The first reduction gear of a miniature servo takes drive from the motor and passes it on at about 7,570 rpm when running, and with 2.6 mN m at stall. Take z = 0 at the underside of its larger toothing. It spins on a fixed 0.8 mm steel pin between a boss at z = −0.05 and a post at z = 2.10. The motor's 9-tooth brass pinion, module 0.2 and 25° pressure angle, lies 3.1 mm away and spans z = −0.25 to 0.65. The driven wheel has 44 teeth of the same module and angle, lies 5.4 mm away and spans z = 0.90 to 1.70. Grease is allowed, and 100,000 are needed each year.

Two centre distances fix the teeth: 3.1 mm with 9 teeth leaves 22 for the wheel, and 5.4 mm with 44 leaves 10 for the pinion. Both sit on one moulded piece, so no joint between them has to carry torque.

The loads are light, so unfilled nylon is enough, and it runs quietly against brass. The wheel's face is 0.6 mm, inside the reach of the motor's pinion. The pinion runs on to z = 2.05, which covers the next wheel fully and leaves 0.05 mm under the post.

A 10-tooth pinion would be weak at the root, so its profile is shifted out by 0.4 of the module and its roots are fully round. That leaves about 0.39 mm of plastic round the bore. The bore is 0.83 mm, formed on a ground core pin. Three gates in a ring feed the wheel evenly and are sunk 0.15 mm into its underside, so their stubs cannot rub.

CAD program (CadQuery, mm):

```python
"""Gear 1."""

from math import acos, cos, degrees, pi, radians, sin, tan
import cadquery as cq


def step(point, distance, angle):
    """The point that lies at this distance and angle from another."""
    return point[0] + distance * cos(radians(angle)), point[1] + distance * sin(radians(angle))


FINE_LEAD_IN = 0.15


def involute(angle):
    return tan(angle) - angle


class Stage:
    def __init__(
        self,
        module,
        angle,  # pressure angle
        pinion,
        wheel,
        centres,
        shift,  # of the pinion; the wheel takes what the centres leave
        backlash,
        pinion_foot_r,  # where the flank runs into the round root
        pinion_tip_r,
        wheel_foot_r,
        wheel_tip_r,
        z,  # underside of the wheel
        face,
    ):
        self.module, self.angle = module, angle
        self.pinion, self.wheel = pinion, wheel
        self.centres, self.shift, self.backlash = centres, shift, backlash
        self.pinion_foot_r, self.pinion_tip_r = pinion_foot_r, pinion_tip_r
        self.wheel_foot_r, self.wheel_tip_r = wheel_foot_r, wheel_tip_r
        self.z, self.face = z, face

    @property
    def wheel_shift(self):
        count, alpha = self.pinion + self.wheel, radians(self.angle)
        working = acos(self.module * count * cos(alpha) / (2 * self.centres))
        return count * (involute(working) - involute(alpha)) / (2 * tan(alpha)) - self.shift


STAGES = [
    Stage(0.2, 25, 9, 22, 3.1, 0.45, 0.03, 0.8, 1.16, 2.01, 2.34, 12.65, 0.6),  # motor pinion to gear 1
    Stage(0.2, 25, 10, 44, 5.4, 0.4, 0.03, 0.89, 1.25, 4.18, 4.55, 13.55, 0.8),  # gear 1 to gear 2
]
END_PLAY = 0.05
BORE_PLAY = 0.03
GATE_RADIUS = 1.3
GATE_SEAT_D = 0.8
GATE_SEAT_H = 0.15
GATE_COUNT = 3
IDLER_PIN_D = 0.8
POST_Z = 14.75
GEAR_TOP = POST_Z - END_PLAY  # under what keeps the gear down


def teeth(stage, driver, z=0):
    """Involute outline of a stage's pinion (driver) or wheel, with a tooth on +x and full round roots, tangent to the flanks."""
    m, alpha = stage.module, radians(stage.angle)
    count, shift = (stage.pinion, stage.shift) if driver else (stage.wheel, stage.wheel_shift)
    foot_r, top_r = (stage.pinion_foot_r, stage.pinion_tip_r) if driver else (stage.wheel_foot_r, stage.wheel_tip_r)
    base_r, thickness = m * count / 2 * cos(alpha), m * (pi / 2 + 2 * shift * tan(alpha)) - stage.backlash / 2

    def pressure(r):
        return acos(min(base_r / r, 1))

    def half_angle(r):
        return degrees(thickness / (m * count) + involute(alpha) - involute(pressure(r)))

    half_gap = radians(180 / count - half_angle(foot_r))
    root_r = foot_r * (cos(pressure(foot_r)) - sin(half_gap)) / cos(pressure(foot_r) + half_gap)
    radii = [foot_r + (top_r - foot_r) * (k / 6) ** 1.5 for k in range(7)]
    outline = cq.Workplane("XY", origin=(0, 0, z))
    for middle in (k * 360 / count for k in range(count)):
        rising = [step((0, 0), r, middle - half_angle(r)) for r in radii]
        falling = [step((0, 0), r, middle + half_angle(r)) for r in reversed(radii)]
        outline = (
            outline.spline(rising)
            .threePointArc(step((0, 0), top_r, middle), falling[0])
            .spline(falling)
            .threePointArc(
                step((0, 0), root_r, middle + 180 / count),
                step((0, 0), foot_r, middle + 360 / count - half_angle(foot_r)),
            )
        )
    return outline.close()


def seat(diameter, depth, lead_in=FINE_LEAD_IN):
    """A plain bore with a lead-in at its mouth."""
    r = diameter / 2
    return (
        cq.Workplane("XZ")
        .polyline([(0, 0), (r + lead_in, 0), (r, lead_in), (r, depth), (0, depth)])
        .close()
        .revolve(360, (0, 0), (0, 1))
    )


def gate_seats():
    cone = cq.Solid.makeCone(GATE_SEAT_D / 2 + GATE_SEAT_H / 3, GATE_SEAT_D / 2, GATE_SEAT_H)
    return (
        cq.Workplane("XY")
        .polarArray(GATE_RADIUS, 0, 360, GATE_COUNT)
        .eachpoint(lambda loc: cone.moved(loc))
    )


shaft_d = IDLER_PIN_D

driven, driving = STAGES
height = GEAR_TOP - driven.z
gear = (
    teeth(driven, driver=False)
    .extrude(driven.face)
    .union(teeth(driving, driver=True, z=driven.face).extrude(height - driven.face))
    .cut(seat(shaft_d + BORE_PLAY, height))
    .cut(gate_seats())
)

result = gear
```
